A shuttle cart's steering rack needs a seat between two frame rails whose inner faces are at x = ±110 mm and whose front ends are at y = -48, measured from the rack's middle with y rearward; the rail tops are level. The rack's feet take M8 bolts at x = ±52, y = -36, its axis runs 27.5 mm above them, and its pinion housing dips 3.5 mm below the feet around x = 12 to 38, y = 10 to 18. Two 16 mm posts for a light sensor bar must hang at x = ±40, y = -173, steering pushes up to 6.2 kN along x, and 100 are needed a year for use in road spray.

The steering force decides this part, so one flat plate ties both rails together. It is laser-cut from 8 mm S235 and laps 15 mm onto each rail, over 70 mm of length for welding.

The force acts 27.5 mm above the feet: 6.2 kN x 27.5 mm = 171 Nm. Over the 220 mm between rails that is 777 N at each, or 45 Nm at the bolts. The 70 x 8 mm section, less the 8 mm bolt hole, sees about 68 MPa.

The bolt holes are tapped M8 through the full 8 mm, so no nuts are needed underneath. A notch between x = ±39 starts at y = 0 and clears the pinion housing while leaving the feet supported.

A 116 mm wide tongue runs forward to y = -191, 18 mm past the sensor posts. Its 50 x 70 mm window removes about 0.2 kg.

The part in build123d (millimetres):

```python
"""Rack plate."""

from math import radians, sin, tan
from build123d import *

SIDES = (1, -1)  # left, right
RAIL = (50, 100, 3.2)
FRONT_RAIL_X = 135
SENSOR_BAR_Y = -285
HANGER_X = 40
ARM_PLATE_T = 8
RACK_Y = -112
RACK_BOLT = (52, -36)
PINION_X = 25


def blends(corners):
    """Start, middle and end of the arc that rounds each corner (u, v, radius) of a closed outline."""
    points, arcs = [Vector(c[0], c[1]) for c in corners], []
    for k, p in enumerate(points):
        a, b = (points[k - 1] - p).normalized(), (points[(k + 1) % len(points)] - p).normalized()
        r, half = (*corners[k], 0)[2], radians(a.get_angle(b)) / 2
        arcs.append((p + a * (r / tan(half)), p + (a + b).normalized() * (r / sin(half) - r), p + b * (r / tan(half))) if r else (p, p, p))
    return arcs


def ring(arcs):
    edges = []
    for (a, m, b), following in zip(arcs, arcs[1:] + arcs[:1]):
        if (a - b).length > 1e-6:
            edges.append(Edge.make_three_point_arc(a, m, b))
        if (b - following[0]).length > 1e-6:
            edges.append(Edge.make_line(b, following[0]))
    return Wire(edges)


def outline(corners):
    """A sketch on XY through corners (u, v) or (u, v, radius)."""
    corners = list(corners)
    clockwise = sum(a[0] * b[1] - a[1] * b[0] for a, b in zip(corners, corners[1:] + corners[:1])) < 0
    return Face(ring(blends(corners[::-1] if clockwise else corners)))


def oblong(u0, u1, v0, v1, r=0):
    return [(u0, v0, r), (u1, v0, r), (u1, v1, r), (u0, v1, r)]


def both_halves(half):
    return [*half, *((-c[0], *c[1:]) for c in reversed(half) if c[0])]


def plate(corners, t, holes=(), windows=()):
    """A flat piece on XY with holes (x, y, d) and windows."""
    with BuildPart() as piece:
        with BuildSketch():
            add(outline(corners))
            for window in windows:
                add(outline(window), mode=Mode.SUBTRACT)
            for x, y, d in holes:
                with Locations((x, y)):
                    Circle(d / 2, mode=Mode.SUBTRACT)
        extrude(amount=t)
    return piece.part


HALF_RAIL = RAIL[0] / 2

half, x, y = FRONT_RAIL_X - HALF_RAIL + 15, *RACK_BOLT
edge = both_halves([(HANGER_X + 18, SENSOR_BAR_Y - RACK_Y - 18, 8), (HANGER_X + 18, -70, 20), (half, -48, 4), (half, 22, 4), (PINION_X + 14, 22, 4), (PINION_X + 14, 0, 4)])

result = plate(edge, ARM_PLATE_T, [(s * x, y, 8) for s in SIDES], [oblong(-25, 25, -140, -70, 12)])
```
